Six small blades swing on a mower's two cutting discs, and each needs its own pivot fastener: 180,000 a year. Owners change blades themselves with household tools.

The blade is 0.7 mm thick with a 5.8 mm hole, and must turn freely at all times. Above it, in the disc, sits a brass insert with its face toward the blade. The insert has a plain mouth, 4.4 mm wide and 1.4 deep, then an M4 thread to 8.8 mm depth.

The disc turns at 2,800 rpm. The pivot is 64 mm from its centre; the blade weighs 3 g, with its centre of mass 8 mm further out. Stones hit the blade now and then. Everything below the blade drags through wet grass, so keep it low.

The blade pulls outward with 0.003 kg × (293 rad/s)² × 0.072 m = 19 N. That is little; blows from stones and wear on the pivot decide the material. A boron bolt steel can be headed cold, then hardened and zinc-plated against the wet, and heading with a rolled thread is the cheap way to make 180,000.

A shoulder of 5.5 mm diameter and 1.2 mm length seats on the insert's face. Tightened hard, it still leaves the blade 0.5 mm of play along the axis and 0.3 mm in its hole.

The M4 shank is 6 mm long. Less the plain mouth, 4.6 mm of thread engages, more than one diameter.

The swinging blade could shake the screw loose, and a lost screw throws its blade. So the thread has a nylon locking patch 3 mm long, starting 1 mm from the tip: it ends 4 mm from there, and all of it grips in the 4.6 mm of engaged thread. The patch wears each time the screw is turned out, so new blades must come with new screws.

The head is 9 mm wide, so it overlaps the blade's hole by 1.6 mm all round. It is only 2.4 mm high, with a chamfered edge toward the grass. A slot 1.2 mm wide and 1.2 mm deep fits a household screwdriver.

CAD program (FreeCAD, mm):

```python
"""Blade screw."""

import FreeCAD as App
import Part
from FreeCAD import Vector

BLADE_SHOULDER = 1.2


def turned(profile):
    """A solid of revolution about z from corners (radius, z)."""
    points = [Vector(r, 0, z) for r, z in profile]
    face = Part.Face(Part.makePolygon(points + points[:1]))
    return face.revolve(Vector(0, 0, 0), Vector(0, 0, 1), 360)


BLADE_SCREW = [(0, -2.4), (3.6, -2.4), (4.5, -1.7), (4.5, 0), (2.75, 0), (2.75, BLADE_SHOULDER), (2, BLADE_SHOULDER), (2, 7.2), (0, 7.2)]

screw = turned(BLADE_SCREW)  # the M4 thread has a nylon locking patch from z = 3.2 to 6.2, not modelled
screw = screw.cut(Part.makeBox(10, 1.2, 1.8, Vector(-5, -0.6, -3)))

result = screw
Part.show(result)
```
